A 0.75 kg battery lies on a foam pad in the back of a scale's case, and something must hold it there. Datum: the plane of two screw bosses, midway between them; y runs along the battery, z away from the back wall.

- The bosses are 6 mm across, at y ±58.5, for 2.9 mm screws.
- The battery ends at y ±50.5 and can be 1 mm longer at each end. Its front face is at z 63 once the pad, 40 × 90 mm and 6 mm thick, is pressed 2 mm.
- Its terminals begin 14.6 mm to one side of the centre line.
- Solder ends of a circuit board stand 3.9 mm in front of the battery.
- The case wall is at y ±63.9.
- A rim on the back wall holds the battery's sides and ends, with 1.25 mm of play. It reaches y ±53.4 and ends 0.5 mm short of the bosses' plane.

Design for a 10 g knock, 74 N. The battery must come out with a screwdriver. Quantity 1,500 a year.

With under 4 mm in front of the battery, the holder has to be thin there. A strap of 1 mm galvanised steel takes a quarter of that room. It is laser cut and bent four times into a hat, with inside radii of 1 mm.

The legs stand 51.75 mm from the centre, so a battery 1 mm longer at each end still fits. They are 63 mm high inside: with the feet screwed down, the strap holds the foam 2 mm compressed, and the battery cannot rattle.

At 20 mm wide it passes the terminals with 4.6 mm to spare. The feet end at 63 mm, just short of the case wall, with 3.4 mm holes over the bosses.

The foam must be soft, with no more than 10 kPa at this squeeze, because its push of up to 36 N adds to the 74 N of a knock. Each foot then bends under 55 N at 6.25 mm, across the screw hole, where 16.6 mm of width is left: 344 / 2.77 = 124 MPa, against the 140 MPa or so that this soft sheet bears. Two screws release it.

The part in CadQuery (millimetres):

```python
"""Battery strap."""

import cadquery as cq

WALL = 3
REAR_D = 76
CLEAR = 3.4
BOSS_H = 11
BATTERY_H = 101
BATTERY_D = 70
CRADLE_PLAY = 1.25
PAD_T = 6
PAD_SQUEEZE = 2
STRAP_W, STRAP_T, STRAP_FOOT, STRAP_HOLE_Y = 20, 1, 63, 58.5
FLOOR_Z = WALL - REAR_D
BOSS_Z = FLOOR_Z + BOSS_H
BATTERY_Z = FLOOR_Z + PAD_T - PAD_SQUEEZE

# inner faces of the strap's legs and top
y, z = BATTERY_H / 2 + CRADLE_PLAY, BATTERY_Z + BATTERY_D - BOSS_Z

strap = (
    cq.Workplane("YZ")
    .polyline([
        (-STRAP_FOOT, 0), (-y, 0), (-y, z), (y, z), (y, 0), (STRAP_FOOT, 0),
        (STRAP_FOOT, STRAP_T), (y + STRAP_T, STRAP_T), (y + STRAP_T, z + STRAP_T),
        (-y - STRAP_T, z + STRAP_T), (-y - STRAP_T, STRAP_T), (-STRAP_FOOT, STRAP_T),
    ])
    .close()
    .extrude(STRAP_W / 2, both=True)
)

# bends: inside radius, then outside radius
strap = (
    strap.edges("|X")
    .filter(lambda e: abs(e.Center().y) < STRAP_HOLE_Y
            and STRAP_T / 2 < e.Center().z < z + STRAP_T / 2)
    .fillet(STRAP_T)
)
strap = (
    strap.edges("|X and (<Z or >Z)")
    .filter(lambda e: abs(e.Center().y) < STRAP_HOLE_Y)
    .fillet(2 * STRAP_T)
)

holes = (
    cq.Workplane("XY")
    .pushPoints([(0, -STRAP_HOLE_Y), (0, STRAP_HOLE_Y)])
    .circle(CLEAR / 2)
    .extrude(STRAP_T)
)

result = strap.cut(holes)
```
